- Slows a small stepper motor by 5 to 5.5 times and turns the shaft that feeds a printer's filament.
- Datum: the face of a 16 mm washer on the shaft, against which the gear sits.
- Pinion: 9 herringbone teeth, module 1.5 across the shaft, 28° pressure angle, 25° helix, without profile shift. Its axis is 41.55 mm away, and its teeth run from -0.8 to 10.8 mm.
- Shaft: 8 mm, with a hexagon head 13 mm across flats and 5.3 high, whose underside lies at 8.5 mm. The gear drives it through that head.
- Torque: 0.22 N m in hard feeding, 2 N m at the motor's peak, in both directions.
- Room air at up to 30 °C, no oil.
- Number: 150 a year.

With nine teeth on the pinion, 47 here give 5.22 to 1. A profile shift of -0.3 brings the centres to 1.5 × (28 - 0.3) = 41.55 mm. The gear comes out 72.6 mm across and 10 wide, so the wider pinion always covers it.

I print it in ABS, flat, with the hub upward: a 25° helix needs no support, and three walls make the teeth solid. The two halves of the herringbone cancel each other's thrust. At 2 N m the teeth carry 2 / 0.035 = 57 N, about 10 MPa with a form factor of 0.4.

The rim is 3.4 mm thick under the teeth and stands on a 4 mm web with five 14.2 mm windows. The 22 mm hub has a hexagon pocket, 13.2 across flats and 6 deep, which takes in the whole bolt head and leaves 3.4 mm of wall at its corners.

CAD program (FreeCAD, mm):

```python
"""Large gear."""

import math
import FreeCAD as App
import Part
from FreeCAD import Vector

LEAD_IN = 0.5
MODULE, PRESSURE_ANGLE, HELIX_ANGLE, BACKLASH = 1.5, 28, 25, 0.3
TWIST_STEP = 8  # degrees between the sections of a helical tooth
WHEEL_TEETH, WHEEL_SHIFT, WHEEL_W = 47, -0.3, 10
WEB_T, WINDOWS, WINDOW_D, WINDOW_CIRCLE = 4, 5, 14.2, 42
RIM_BORE, HUB_D, HUB_H, HUB_FLOOR = 59, 22, 14.5, 8.5
NUT_PLAY = 0.2
BOLT_D = 8
BOLT_FLATS = 13


def polar(r, angle, z=0):
    return Vector(r * math.cos(math.radians(angle)), r * math.sin(math.radians(angle)), z)


def hexagon(flats, z=0):
    corner = flats / 2 / math.cos(math.radians(30))
    return Part.Face(Part.makePolygon([polar(corner, 60 * k, z) for k in range(6)] + [polar(corner, 0, z)]))


def turned(profile):
    """A solid about z from (radius, z) points."""
    points = [Vector(r, 0, z) for r, z in profile]
    face = Part.Face(Part.makePolygon(points + points[:1]))
    return face.revolve(Vector(0, 0, 0), Vector(0, 0, 1), 360)


def gear_outline(teeth, module, pressure_angle, shift=0, addendum=1, backlash=0):
    """Involute teeth, the first of them on +x."""
    pitch, alpha = module * teeth / 2, math.radians(pressure_angle)
    base, root, tip = pitch * math.cos(alpha), pitch + module * (shift - 1.25), pitch + module * (shift + addendum)
    thick = module * (math.pi / 2 + 2 * shift * math.tan(alpha)) - backlash / 2

    def half_angle(r):
        phi = math.acos(base / r)
        return math.degrees(thick / 2 / pitch + math.tan(alpha) - alpha - math.tan(phi) + phi)

    # the root circle lies outside the base circle, so the flanks are involute all the way down
    radii = (root, (root + tip) / 2, tip)
    edges = []
    for k in range(teeth):
        mid, step = 360 * k / teeth, 360 / teeth
        rise, fall = ([polar(r, mid + side * half_angle(r)) for r in radii] for side in (-1, 1))
        feet = [polar(root, mid + a) for a in (half_angle(root), step / 2, step - half_angle(root))]
        edges += [Part.Arc(*points).toShape() for points in (rise, (rise[-1], polar(tip, mid), fall[-1]), fall[::-1], feet)]
    return Part.Wire(edges)


def herringbone(teeth, width, hand, **form):
    """A double-helical gear from z = 0 to width; a tooth's apex lies on +x."""
    twist = math.degrees(width * math.tan(math.radians(HELIX_ANGLE)) / (MODULE * teeth))
    steps = math.ceil(twist / TWIST_STEP)
    outline = gear_outline(teeth, MODULE, PRESSURE_ANGLE, backlash=BACKLASH, **form)
    sections = []
    for k in range(-steps, steps + 1):
        place = App.Placement(Vector(0, 0, width / 2 * (1 + k / steps)),
                              App.Rotation(Vector(0, 0, 1), -hand * twist * abs(k) / steps))
        sections.append(outline.transformed(place.toMatrix()))
    return Part.makeLoft(sections, True, True)


gear = herringbone(WHEEL_TEETH, WHEEL_W, 1, shift=WHEEL_SHIFT)
gear = gear.cut(Part.makeCylinder(RIM_BORE / 2, WHEEL_W, Vector(0, 0, WEB_T)))
gear = gear.fuse(turned([(0, WEB_T), (HUB_D / 2 + 2, WEB_T), (HUB_D / 2, WEB_T + 2), (HUB_D / 2, HUB_H - 1), (HUB_D / 2 - 1, HUB_H), (0, HUB_H)]))
for k in range(WINDOWS):
    gear = gear.cut(Part.makeCylinder(WINDOW_D / 2, WEB_T, polar(WINDOW_CIRCLE / 2, 360 * k / WINDOWS)))
# the bolt's shank, and the pocket in which its head carries the torque
gear = gear.cut(Part.makeCylinder(BOLT_D / 2 + 0.1, HUB_H))
gear = gear.cut(hexagon(BOLT_FLATS + NUT_PLAY, HUB_FLOOR).extrude(Vector(0, 0, HUB_H)))
pocket_rim = [e for e in gear.Edges if isinstance(e.Curve, Part.Line) and e.CenterOfMass.z > HUB_H - 0.01]
gear = gear.makeChamfer(LEAD_IN, pocket_rim)

result = gear
Part.show(result)
```
